Two square steel boxes telescope into each other under muddy water, on bronze pads with graphite plugs. The pads need a smooth track to run on, fixed to the painted structural steel of the boxes.
- Each pad is 400 mm long and 140 mm wide, and travels 2,300 mm.
- One pad carries up to about 615 kN.
- The wall under the track has a welded seam across it, and is only as flat as welded plate is.
- Between the boxes there is at most 8 mm for the track's thickness.
- The track stands in water for weeks, then dries out between jobs.
- There are eight tracks on each box: sixteen a year.

A pad sweeps 400 + 2,300 = 2,700 mm. The strip is 2,850 mm long, so the pad never runs onto an end. It is as wide as the pad, 140 mm, which spreads 615 kN to about 11 MPa.

Bare structural steel would rust between jobs, and the rust would grind the bronze. Stainless 316 stays smooth, and bright flat bar already has the finish that the pads need. It is only sawn to length.

At 5 mm it fits the gap. Wall or solid packing must lie under all of it, so that it does not have to carry load by itself. On packers set apart it would bend between them, and the pad would bear only over the packers, at more than 11 MPa.

One length runs across the wall's seam, so there is no joint for the pad to catch on. As the wall is not flat, the strip is packed true to a straight edge and then welded with 309L wire, which suits stainless on structural steel. It has no holes or screw heads in the track.

CAD program (CadQuery, mm):

```python
"""Slide strip. Bright stainless flat, in one length over the boom's seam; it is packed true to a straight edge, and welded with 309L wire."""

import cadquery as cq

WEAR_W = 140
STRIP_T = 5
STRIP_L = 2850

result = cq.Workplane("XY").box(STRIP_L, WEAR_W, STRIP_T, centered=(False, True, False))
```
